This part holds the coils of a small brushless motor still while a ring of magnets turns round it. Take its underside and the motor's axis as datum.

It carries nine coils, 40° apart from 0°, each 23 turns of 0.63 mm wire in five layers of up to five, wound by hand on the part itself. It slides down a post of 19.4 mm diameter with eight splines, 4.8 mm wide and 23.6 mm across, at 0, 45, 90° and so on. Lugs on the splines, 25 mm across, stop its underside.

The magnets run from 1 to 31 mm up. The ring that carries them leaves a clear circle of 41.8 mm. With the current off, the motor must not cog.

The coils react with 0.05 N m and reach 67 °C after a peak. Fifty a year.

No cogging means no iron, so the core is plastic, and 67 °C rules out PLA. It is printed solid in PETG, standing on one end, as one section 30 mm long to match the magnets.

At 39.6 mm across it clears the turning ring by 1.1 mm. The hub ring is 30 mm outside and 24 mm inside, which slides over the splines with 0.2 mm of play and still rests 0.5 mm on the lugs. Eight rounded keys reach into the grooves of the post and take the torque: 0.05 / (8 × 0.011) = 0.6 N each.

Each tooth is a 2.5 mm stem with a 1.2 mm shoe. Between ring and shoe there is 3.6 mm, and five wires side by side need 3.2 mm. The 1.7 mm openings between shoes let the wire through by hand. Slot corners are rounded by 0.4 mm.

CAD program (CadQuery, mm):

```python
"""Stator core."""

import math
import cadquery as cq

PRINT_PLAY = 0.2  # a side, where something slides into a print
POST_D = 19.4
SPLINES = 8
SPLINE_D = 23.6
TEETH, STATOR_D, STATOR_L = 9, 39.6, 30
RING_D, STEM_W, SHOE_T, SLOT_OPENING = 30, 2.5, 1.2, 1.7
KEY_W, KEY_ROUND, SLOT_ROUND = 2.5, 0.8, 0.4
KEY_FLARE = 12  # degrees a flank


def corners_at(body, *radii):
    """The upright edges of a body that lie on these circles."""
    return body.edges("|Z").filter(
        lambda e: any(abs(math.hypot(e.Center().x, e.Center().y) - r) < 1e-4 for r in radii)
    )


shoe_inside, bore, key_tip = STATOR_D / 2 - SHOE_T, SPLINE_D / 2 + PRINT_PLAY, POST_D / 2 + PRINT_PLAY

# Ring, stems and shoes
shoes = (
    cq.Workplane("XY")
    .circle(STATOR_D / 2)
    .circle(shoe_inside)
    .extrude(STATOR_L)
    .cut(
        cq.Workplane("XY")
        .polarArray(shoe_inside, 0, 360, TEETH)
        .rect(4 * SHOE_T, SLOT_OPENING)
        .extrude(STATOR_L)
    )
    .rotate((0, 0, 0), (0, 0, 1), 180 / TEETH)
)
stems = (
    cq.Workplane("XY")
    .polarArray((RING_D / 2 + shoe_inside) / 2, 0, 360, TEETH)
    .rect(shoe_inside - RING_D / 2 + SHOE_T, STEM_W)
    .extrude(STATOR_L)
)
core = cq.Workplane("XY").circle(RING_D / 2).extrude(STATOR_L).union(stems).union(shoes)
core = corners_at(core, RING_D / 2, shoe_inside, STATOR_D / 2).fillet(SLOT_ROUND)

# Bore, with a rounded key for each groove of the post
key_h = (RING_D / 2 + bore) / 2 - key_tip
root_w = KEY_W + 2 * key_h * math.tan(math.radians(KEY_FLARE))
key = (
    cq.Workplane("XY")
    .polyline([(0, -KEY_W / 2), (key_h, -root_w / 2), (key_h, root_w / 2), (0, KEY_W / 2)])
    .close()
    .extrude(STATOR_L)
    .edges("|Z and <X")
    .fillet(KEY_ROUND)
)
keys = (
    cq.Workplane("XY")
    .polarArray(key_tip, 0, 360, SPLINES)
    .eachpoint(lambda loc: key.val().moved(loc))
)
splined_bore = (
    cq.Workplane("XY")
    .circle(bore)
    .extrude(STATOR_L)
    .cut(keys)
    .rotate((0, 0, 0), (0, 0, 1), 180 / SPLINES)
)
core = core.cut(splined_bore)
core = corners_at(core, bore).fillet(SLOT_ROUND)

result = core
```
